Between a robot's top cap and its touchscreen there is a gap of 2.1 mm. Fill it, so that spills and dust stay out and the screen doesn't rattle.

All sizes are centred on the screen.
- Screen glass: 174 × 120 mm, corners 3 mm. Its picture is 154 × 86.
- Window in the cap, at its inner face: 162.5 × 106.5 mm.
- The cap is white. Guests should see a neat dark border round the picture, not the window's raw inner edge against the glass.
- It must stay in the cap while the screen is brought up from below.
- Wiped daily with a damp cloth. One per robot, 2,000 a year.

Foam 3 mm thick, squeezed to the 2.1 mm gap, gives up 30% of its height. That keeps it pressed on the glass and takes up unevenness in the moulded cap. The foam must be closed-cell, such as soft black EPDM: open-cell foam squeezed this little would soak up a spill and pass it on.

The outline is the glass's own, 174 × 120 mm, and leaves a land of about 6 mm under the cap all round. The glass isn't there yet when the foam is stuck to the cap, so a stepped block set in the window centres the opening: placed by eye, the foam could stray over the picture, which has only 1 mm to spare at its left and right. The opening is 156 × 100 mm. That clears the picture and lets the foam show about 3 mm inside the window as an even black border.

The frame is 9 to 10 mm wide, enough to handle without tearing. It is cut from adhesive-backed sheet on a steel-rule die, a cheap tool for a flat shape, and the adhesive holds it to the cap until the screen arrives.

CAD program (build123d, mm):

```python
"""Screen gasket."""

import math
from collections import namedtuple
from build123d import *

SCREEN_LIT = (156, 100)  # the gasket shows as a black border round it
CORE, TAP_RUN_OUT = {5: 4.2, 6: 5}, 3
SCREEN = (174, 120, 12)
GASKET_T = 3


def tan(angle):
    return math.tan(math.radians(angle))


def facing(point, way):
    """A place whose z axis points along way."""
    return Plane(origin=point, z_dir=way).location


def turned(*outline):
    """A solid of revolution about z through (radius, height) corners."""
    with BuildPart() as p:
        with BuildSketch(Plane.XZ):
            with BuildLine():
                Polyline(*outline, close=True)
            make_face()
        revolve()
    return p.part


Blank = namedtuple("Blank", "outline t folds", defaults=[()])


def k_factor(fold):
    return 0.43 if fold.radius > 1 else 0.38


def allowance(fold, t):
    return math.radians(abs(fold.angle)) * t * (fold.radius + k_factor(fold))


def hinge_z(fold, t):
    return t * (1 + fold.radius if fold.angle > 0 else -fold.radius)


def flange_place(fold, t):
    """Where the underside of a flange begins once it is folded; x runs on along the flange."""
    hinge = hinge_z(fold, t)
    return Pos(*fold.at) * Rot(0, 0, fold.toward) * Pos(0, 0, hinge) * Rot(0, -fold.angle, 0) * Pos(0, 0, -hinge)


def folded(blank, holes=()):
    outline, t, folds = blank
    starts = [Pos(*f.at) * Rot(0, 0, f.toward) for f in folds]
    with BuildPart() as p:
        with BuildSketch():
            add(outline)
            for f, start in zip(folds, starts):
                with Locations(start):
                    Rectangle(400, f.width, align=(Align.MIN, Align.CENTER), mode=Mode.SUBTRACT)
        extrude(amount=t)
        for f, start in zip(folds, starts):
            hinge = Axis((0, 0, hinge_z(f, t)), (0, -math.copysign(1, f.angle), 0)).located(start)
            with BuildSketch(Plane(start * Plane.YZ.location)):
                Rectangle(f.width, t, align=(Align.CENTER, Align.MIN))
            revolve(axis=hinge, revolution_arc=abs(f.angle))
            beyond = start * Pos(allowance(f, t), 0)
            with BuildSketch(mode=Mode.PRIVATE) as flange:
                add(outline)
                with Locations(beyond):
                    Rectangle(400, f.width + 1, align=(Align.MIN, Align.CENTER), mode=Mode.INTERSECT)
            add(flange_place(f, t) * beyond.inverse() * folded(Blank(flange.sketch, t, f.then)))
        if holes:
            add(cutters(holes), mode=Mode.SUBTRACT)
    return p.part


def cutters(holes):
    def one(h):
        mouth = [(h.sink / 2 + 0.5, -0.5), (h.d / 2, (h.sink - h.d) / 2)] if h.sink else [(h.d / 2, -0.5)]
        r, depth = (CORE[h.d] / 2, h.depth + TAP_RUN_OUT) if h.kind == "blind tap" else (h.d / 2, h.depth)
        floor = [(r, h.depth), (r, depth)] * (h.kind == "blind tap") + [(0, depth + r * tan(31) * h.kind.startswith("blind"))]
        return facing(h.at, h.along) * turned((0, -0.5), *mouth, (h.d / 2, h.depth), *floor)

    return [one(h) for h in holes]


def screen_gasket_blank():
    with BuildSketch() as s:
        RectangleRounded(*SCREEN[:2], 3)
        RectangleRounded(*SCREEN_LIT, 1, mode=Mode.SUBTRACT)
    return Blank(s.sketch, GASKET_T)


blank = screen_gasket_blank()
holes = ()

outline, t, folds = blank
starts = [Pos(*f.at) * Rot(0, 0, f.toward) for f in folds]
with BuildPart() as p:
    with BuildSketch():
        add(outline)
        for f, start in zip(folds, starts):
            with Locations(start):
                Rectangle(400, f.width, align=(Align.MIN, Align.CENTER), mode=Mode.SUBTRACT)
    extrude(amount=t)
    for f, start in zip(folds, starts):
        hinge = Axis((0, 0, hinge_z(f, t)), (0, -math.copysign(1, f.angle), 0)).located(start)
        with BuildSketch(Plane(start * Plane.YZ.location)):
            Rectangle(f.width, t, align=(Align.CENTER, Align.MIN))
        revolve(axis=hinge, revolution_arc=abs(f.angle))
        beyond = start * Pos(allowance(f, t), 0)
        with BuildSketch(mode=Mode.PRIVATE) as flange:
            add(outline)
            with Locations(beyond):
                Rectangle(400, f.width + 1, align=(Align.MIN, Align.CENTER), mode=Mode.INTERSECT)
        add(flange_place(f, t) * beyond.inverse() * folded(Blank(flange.sketch, t, f.then)))
    if holes:
        add(cutters(holes), mode=Mode.SUBTRACT)

result = p.part
```
